Two meshing gears stand outside the end of a fruit crusher's housing, and this guard covers them from above and from both sides. Take the shafts' level and the middle between them as datum: the gears are 80 mm over the teeth, 36 mm to either side, with teeth from 33.5 to 57.5 mm out from the end wall. Between wall and gears sits a bearing block that reaches 74 mm to either side and 23 mm up. Its two oil holes open upward at that height, 36 mm to either side and 17.5 mm out from the end wall. The housing's side walls have their outer faces 81.5 mm from the middle. A separate flat plate closes the guard's outer end. Guard and housing are lowered together over the shafts, and the hopper leaves 100 mm of height above them. Expect hosing, oil and knocks; 2,000 a year.

The guard must drop over gears and block, so it is a hood open below. I make it from one strip of 1.5 mm DC01, laser cut, folded on the brake, welded to the housing and powder coated.

The strip is 62 mm wide, which leaves 4.5 mm between the teeth and the closing plate. Its legs have inner faces 81.5 mm from the middle, in line with the outside of the housing walls, so the edges meet for welding and the teeth pass with 5.5 mm to spare. The legs end 2 mm above the shafts' level. That covers the upper side of the mesh; the lower half of the gears stays open, which is the price of lowering it on.

Shoulders 41 mm up step in to a narrower hood with its top at 65 mm, well clear of the teeth.

The block's oil holes lie under the hood, and with a closed top those two bearings could be oiled only with the housing lifted off. So the strip has two 10 mm holes straight above them, 36 mm to either side of the middle and 17.5 mm from the edge at the end wall. An oil can's flexible spout reaches the block through them, 42 mm below the hood's top. They end 11 mm to the side of the teeth, which stay covered from above. They run 7 mm into the hood's rounded upper corners, where a 22 mm radius stretches the sheet by only 3.5%, so the laser can cut them before folding. Hose water can fall through them too, so oiling comes after washing.

The model, in OpenSCAD:

```openscad
// Gear guard.
//
// x runs from the middle between the shafts, y up from 43 mm below their level,
// and z from the closing plate to the end wall.

$fn = 96;

PLATE = 1.5;
GUARD_W = 62;
GUARD_HALF = 83;
GUARD_BOTTOM = 45;
GUARD_SHELF = 84;
GUARD_R = 3;
HOOD_HALF = 58;
HOOD_TOP = 108;
HOOD_SLOPE = 70;
HOOD_R = 22;
OIL_D = 10;
OIL_X = 36;
OIL_Z = GUARD_W - 17.5;  // straight above the block's oil holes

function reversed(points) = [for (i = [len(points) - 1 : -1 : 0]) points[i]];

function both_sides(points) =
    concat(points, [for (p = reversed(points)) [-p.x, p.y]]);

function unit(v) = v / norm(v);

// The arc that rounds corner b on the way from a to c.
function fillet(a, b, c, r) =
    let (
        u = unit(a - b),
        v = unit(c - b),
        half = acos(u * v) / 2,
        centre = b + unit(u + v) * r / sin(half),
        spoke = b + u * r / tan(half) - centre,
        start = atan2(spoke.y, spoke.x),
        turn = (180 - 2 * half) * sign(cross(b - a, c - b)),
        steps = ceil($fn * abs(turn) / 360)
    )
    [for (i = [0 : steps])
        let (angle = start + turn * i / steps)
        centre + r * [cos(angle), sin(angle)]];

// The right half of the guard's profile, from the leg up to the hood.
function guard_corners(inset) =
    let (
        side = GUARD_HALF - inset,
        shelf = GUARD_SHELF - inset,
        top = HOOD_TOP - inset,
        foot = HOOD_HALF + inset / tan(HOOD_SLOPE) - inset / sin(HOOD_SLOPE),
        hood = foot - (top - shelf) / tan(HOOD_SLOPE)
    )
    [[side, GUARD_BOTTOM], [side, shelf], [foot, shelf], [hood, top]];

// The guard's rounded outline from leg to leg, with its walls and top moved in by the inset.
function guard_outline(inset = 0) =
    let (
        corners = guard_corners(inset),
        path = concat(corners, [[0, corners[3].y]]),
        radii = [GUARD_R + PLATE - inset, GUARD_R + inset, HOOD_R - inset]
    )
    both_sides(concat(
        [corners[0]],
        [for (i = [1 : 3])
            each fillet(path[i - 1], path[i], path[i + 1], radii[i - 1])]
    ));

module guard_body() {
    linear_extrude(GUARD_W)
        polygon(concat(guard_outline(), reversed(guard_outline(PLATE))));
}

// What the holes for the oil can's spout take out of the hood's top.
module oil_holes() {
    for (x = [-OIL_X, OIL_X])
        translate([x, HOOD_TOP + PLATE, OIL_Z])
            rotate([90, 0, 0])
                cylinder(d = OIL_D, h = HOOD_TOP - GUARD_SHELF);
}

difference() {
    guard_body();
    oil_holes();
}
```
